A robot's bumper slides in two guides, each held in a 2 mm mild steel front plate that is too thin for the job. Design the piece that stiffens the plate behind one guide.

- The plate has a 12.3 mm hole. The guide's M12 x 1 thread passes it and ends 12 mm behind the plate's front face.
- A nut 18 mm across flats and 6 mm thick draws the guide tight from behind with 6 N m, and must find its full thread.
- A knock at the bumper's end puts up to 570 N on one guide, along its axis.
- From the hole's centre, the floor's bend begins 24 mm below and a side wall stands 27 mm away.
- Dry indoor air, inside a coated chassis.
- 400 a year.

The thread leaves 12 - 2 - 6 = 4 mm for this piece. I use 3 mm, so the nut gets its full height with 1 mm of thread to spare. Even if the two sheets could slide on each other, 3 mm behind 2 mm is (27 + 8) / 8 = 4.4 times as stiff as the plate alone. Welding them together does better.

Mild steel S235 welds straight to the plate and takes the same powder coat. The piece is a 44 mm square, which spreads the nut's load well beyond its 21 mm corners and stays 2 mm clear of the floor's bend. The 12.5 mm hole is 0.2 mm larger than the plate's, so a small error in placing it does not block the guide. It is a flat blank, cut by laser and then tumbled to break its edges by 0.3 mm, because a hand meets them when the nut is fitted.

The part in CadQuery (millimetres):

```python
"""Guide doubler. Stiffens the front plate behind a guide."""

import cadquery as cq

DOUBLER = 44
DOUBLER_T = 3

doubler = (
    cq.Workplane("XY")
    .rect(DOUBLER, DOUBLER)
    .extrude(DOUBLER_T)
    .edges("|Z")
    .fillet(4)
    .faces(">Z")
    .workplane(origin=(0, 0, DOUBLER_T))
    .hole(12.5)
)

result = doubler
```
